- A finger-operated pin that locks or frees a drawer latch, then serves as the drawer's handle.
- Datum: latch axis, front face of the drawer's plate y = 0, inward positive.
- It slides 3.5 mm in a 4.4 mm square bore. The barrel round the bore is 9 mm across and ends at y = -9.
- Two latch legs, above and below, have inner pads 1.7 mm off the axis from y = 2.9 to 5.6. Pushed in, the pin must block them; pulled, each needs at least 0.55 mm to close.
- Two sprung acetal pawls, left and right, stand 1.3 mm off the axis at y = 8 to 9 and are 3.2 high. They must hold the pin at both ends of travel and keep it captive.
- Pushing in should be stiff enough that the drawer shuts before the pin moves.
- Room for the fingers: 9 mm to the plate's end, 12 mm to the nearest port.
- Pull 50 N. 8,000 a year.

Seen from the side, the stem does the locking. A land 3.2 mm high stands between the legs when pushed in, with 0.1 mm to spare on each. Pulled, a waist 1.4 mm high lies there and gives each leg 1 mm.

Seen from above, it does the holding. Two seats 2.5 mm wide lie 3.5 mm apart with a crest 3.6 wide between them, so each pawl springs about 0.5 mm per stroke. The crest's flank is 60 degrees on the way in, which makes pushing stiff, and 45 on the way out.

Behind the second seat a shoulder catches 0.8 mm on each pawl and keeps the pin captive. The nose tapers so that it can be pushed in past them. The weakest section, where waist meets seat, is 1.4 x 2.5 mm: 50 N gives 14 MPa.

The knob is 15 mm across and 3.4 thick. PA6 runs well on acetal, and the mould parts through the axis.

CAD program (FreeCAD, mm):

```python
"""Latch plunger. Knob and stem, drawn pulled. From the side: land, waist and nose; from above: two seats with a crest between, and the nose's shoulders."""

import FreeCAD as App
import Part
from FreeCAD import Vector
from math import radians, tan

T_PLATE = 1.2
BARREL_R, BARREL_Y, KNOB_D, KNOB_T, PUSH = 4.5, -9, 15, 3.4, 3.5
STEM = 4.2
LAND = 1.6
WAIST = 0.7
LEG_ROOT = -5.5
LEG_TIP = 5.6
CHEEK_TIP = 9
PAWL_X = 1.3
PAWL_L = 1
DETENT = 0.5
PUSH_ANGLE = 60  # the detent is steeper on the way in, so that the knobs shut the drawer before they lock
PUSH_RUN = 1 / tan(radians(PUSH_ANGLE))


def polygon_face(points):
    """A flat face from its corners."""
    return Part.Face(Part.makePolygon(points + [points[0]]))


def turned(profile):
    """A (radius, y) profile revolved about the y axis."""
    return polygon_face([Vector(r, y, 0) for r, y in profile]).revolve(Vector(0, 0, 0), Vector(0, 1, 0), 360)


def both_sides(half):
    """A whole outline from its right half."""
    return half + [(-x, y) for x, y in reversed(half)]


def about_y(half):
    """A whole outline from its half as (y, distance from the axis)."""
    return half + [(y, -v) for y, v in reversed(half)]


knob, half, tip = BARREL_Y - PUSH, STEM / 2, CHEEK_TIP + 3
seat, crest, shoulder, flank = PAWL_X - 0.05, PAWL_X + DETENT, CHEEK_TIP + 0.15, DETENT + 0.05
step, pawl = LAND - WAIST, CHEEK_TIP - PAWL_L - 0.1
side_view = [(knob, half), (LEG_ROOT + 2, half), (-2.5, LAND), (T_PLATE, LAND), (T_PLATE + step, WAIST), (LEG_TIP + 0.2, WAIST),
             (LEG_TIP + 0.2 + step, LAND), (shoulder + 1, LAND), (tip, WAIST)]
plan = [(knob, half), (pawl - PUSH - 1, half), (pawl - PUSH, seat), (shoulder - PUSH, seat), (shoulder - PUSH + flank, crest),
        (pawl - flank * PUSH_RUN, crest), (pawl, seat), (shoulder, seat), (shoulder, half), (shoulder + 1, half), (tip, WAIST)]

from_above = polygon_face([Vector(x, y, -STEM) for x, y in both_sides([(x, y) for y, x in plan])]).extrude(Vector(0, 0, 2 * STEM))
from_side = polygon_face([Vector(-STEM, y, z) for y, z in about_y(side_view)]).extrude(Vector(2 * STEM, 0, 0))
plunger = from_side.common(from_above).fuse(
    turned([(0, knob), (BARREL_R, knob), (KNOB_D / 2, knob - 0.6), (KNOB_D / 2, knob - KNOB_T + 0.3), (0, knob - KNOB_T)])
).removeSplitter()
rims = [e for e in plunger.Edges if isinstance(e.Curve, Part.Circle) and abs(e.Curve.Radius - KNOB_D / 2) < 1e-4]
plunger = plunger.makeFillet(0.6, rims)

result = plunger
Part.show(result)
```
